Pressing this button with a finger frees a 6 mm tube from a push-in fitting, by spreading twelve steel teeth. Distances are outward from the fitting's swivel axis: the teeth are 1.3 mm wide at their bends and slope from 3.4 mm radius at 10.1 mm to 2.75 mm at 8.9 mm. The button slides in a steel sleeve with an 8.2 mm bore that ends at 15.6 mm and has a lip of 7.45 mm diameter from 11.7 to 12.2 mm, with a ramp above, behind which it must snap for good. It may move in by 0.6 mm, and must give way outward by 0.3 mm when the teeth bite under a pull; 100,000 are made a year.

Acetal makes the snap, the slide and the finger cap one moulding. The bore is 6.2 mm, opening to a 6.4 mm funnel that leads the tube in.

The cap is 9.9 mm across, and sits 0.6 mm above the steel sleeve, which ends the stroke. Below it, a blunt nose 7 mm across reaches to 10.4 mm and rests on the sloping teeth, so pressing wedges them apart.

An 8.05 mm barb, with its face at 11.4 mm, catches under the lip after 0.3 mm of outward float. To pass the lip it must spring in 0.3 mm on each side. Four slits make fingers, with 4.2 mm between barb and root and a wall of 0.9 mm there. Each finger is nearly a quarter of a tube, so its inner edges lie 0.83 mm from its neutral axis: 3 × 0.83 × 0.3 / 4.2² = 4.2% of strain if it were even along its length, to be tested. The slits are 0.9 mm wide, narrower than a tooth's bend, so no tooth drops into one.

The part in build123d (millimetres):

```python
"""Release button. The guide is the steel sleeve that it slides in. Round-ended slits let the barb spring in. Each is narrower than the bend of a tooth."""

from math import radians, tan
from build123d import *

RAMP_ANGLE = 30
RAMP = tan(radians(RAMP_ANGLE))
SOCKET_MOUTH = 15.3
TUBE_D = 6  # ISO 14743 push-in tube
GUIDE_TOP = SOCKET_MOUTH + 0.3
GUIDE_BORE = 8.2
BUTTON_D, BUTTON_T, BUTTON_R, BUTTON_TRAVEL, BUTTON_BORE = 9.9, 1.6, 0.6, 0.6, TUBE_D + 0.2
BUTTON_Z = GUIDE_TOP + BUTTON_TRAVEL
BUTTON_TOP = BUTTON_Z + BUTTON_T
BUTTON_FLOAT = 0.3  # it rests on the teeth, and gives way outward by this much when they bite
SLEEVE_D, SLEEVE_NECK_D, NECK_PLAY, BARB, BARB_LAND = GUIDE_BORE - 0.2, 7.3, 0.15, 0.3, 0.3
GUIDE_LIP_D, GUIDE_LIP_Z, GUIDE_LIP_TOP = SLEEVE_NECK_D + NECK_PLAY, 11.7, 12.2
BARB_D, BARB_Z = GUIDE_LIP_D + 2 * BARB, GUIDE_LIP_Z - BUTTON_FLOAT
BUTTON_NOSE_D, BUTTON_NOSE_Z = 7, BARB_Z - 1  # the nose opens the teeth before the cap meets the guide
SLITS, SLIT_W, SLIT_TOP = 4, 0.9, GUIDE_TOP  # long enough for the barb to spring in
FUNNEL_D, FUNNEL_R, DIMPLE_D, DIMPLE_DEPTH, DIMPLE_AT = 6.4, 0.2, 1, 0.15, 3.9


def half_section(*points):
    """Half of a round piece's section, through (diameter, z) points; a third number rounds that corner."""
    with BuildSketch(Plane.XZ) as section:
        with BuildLine():
            Polyline(*[(d / 2, z) for d, z, *_ in points], close=True)
        make_face()
        for d, z, radius in (point for point in points if len(point) == 3):
            fillet(section.vertices().sort_by_distance((d / 2, z, 0))[0], radius)
    return section.sketch


def band(inner, outer, z0, z1):
    """Section of a plain step, bore or groove."""
    return half_section((inner, z0), (outer, z0), (outer, z1), (inner, z1))


def rims(piece, *places):
    """The round edges about z at the given (diameter, z)."""
    arcs = piece.edges().filter_by(GeomType.CIRCLE)
    return [e for e in arcs for d, z in places if abs(2 * e.radius - d) < 1e-3 and (e.arc_center - Vector(0, 0, z)).length < 1e-3]


def sleeve_section(bore):
    """The button's sleeve: a blunt nose that opens the steel teeth, and a barb that catches under the guide's lip."""
    neck_top = GUIDE_LIP_TOP + BUTTON_TRAVEL
    return half_section((bore, BUTTON_NOSE_Z), (BUTTON_NOSE_D, BUTTON_NOSE_Z), (BARB_D, BARB_Z - BARB_LAND), (BARB_D, BARB_Z), (SLEEVE_NECK_D, BARB_Z),
                        (SLEEVE_NECK_D, neck_top), (SLEEVE_D, neck_top + (SLEEVE_D - SLEEVE_NECK_D) / 2 / RAMP), (SLEEVE_D, BUTTON_Z), (bore, BUTTON_Z))


def funnel_section():
    return half_section((0, BUTTON_Z), (BUTTON_BORE, BUTTON_Z), (FUNNEL_D, BUTTON_TOP), (0, BUTTON_TOP))


with BuildPart() as button:
    revolve(band(0, BUTTON_D, BUTTON_Z, BUTTON_TOP), Axis.Z)
    fillet(rims(button, (BUTTON_D, BUTTON_TOP)), BUTTON_R)
    revolve(funnel_section(), Axis.Z, mode=Mode.SUBTRACT)
    fillet(rims(button, (FUNNEL_D, BUTTON_TOP)), FUNNEL_R)
    revolve(sleeve_section(BUTTON_BORE), Axis.Z)
    with Locations((DIMPLE_AT, 0, BUTTON_TOP)):
        Hole(DIMPLE_D / 2, DIMPLE_DEPTH)
    with BuildSketch(*[Plane.YZ.rotated((0, 0, turn)) for turn in range(0, 180, 360 // SLITS)]):
        with Locations((0, BUTTON_NOSE_Z)):
            SlotOverall(2 * (SLIT_TOP - BUTTON_NOSE_Z), SLIT_W, rotation=90)
    extrude(amount=BUTTON_D, both=True, mode=Mode.SUBTRACT)

result = button.part
```
